- Purpose: three of these hold a small gas turbine at its height above the floor of a rotorcraft.
- Datum: the upper face of the floor beam's web.
- The beam is a channel, open upward and 31.75 mm wide inside, with an 11 mm hole in its web at each mount.
- The turbine's foot is a flat face 89.1 mm above the datum, with an M10 thread, 18 mm deep, on the same axis.
- Load: turbine and compressor weigh about 45 kg. In a hard landing one mount may take 3 kN downward. Vibration is constant.
- Nine a year.

The threaded foot and the plain hole in the beam, on one axis, invite a single long M10 bolt from below. The mount then only has to be a stiff distance piece that the bolt clamps.

Thick-walled 6061-T6 tube does that: 25.4 mm outside with a 6.35 mm wall. The 12.7 mm bore clears the bolt by 1.35 mm all round, and the outside leaves about 3.2 mm to each side of the channel. Its section is 380 mm². The landing adds about 8 MPa, and a bolt tightened to 25 kN gives 66 MPa, so the joint can be tight enough to resist vibration without crushing the tube.

It is sawn to 89.1 mm. The ends must be square and all three the same length, since they set the engine's height. It needs no threads or flanges.

The model, in build123d:

```python
"""Engine mount."""

from build123d import *

FLOOR_Z = 448
FLOOR_T = 4.76
BEAM = (38.1, 3.175)
ENGINE_Z = 695
ENGINE_FOOT = 150
DECK = FLOOR_Z + FLOOR_T
BEAM_FACE = DECK + BEAM[1]
MOUNT_L = ENGINE_Z - ENGINE_FOOT - BEAM_FACE
CUT = Mode.SUBTRACT


def tube_section(tube, plane=Plane.XY):
    with BuildSketch(plane) as sketch:
        Circle(tube[0] / 2)
        Circle(tube[0] / 2 - tube[1], mode=CUT)
    return sketch.sketch


MOUNT_TUBE = (25.4, 6.35)

with BuildPart() as mount:
    extrude(tube_section(MOUNT_TUBE), MOUNT_L)

result = mount.part
```
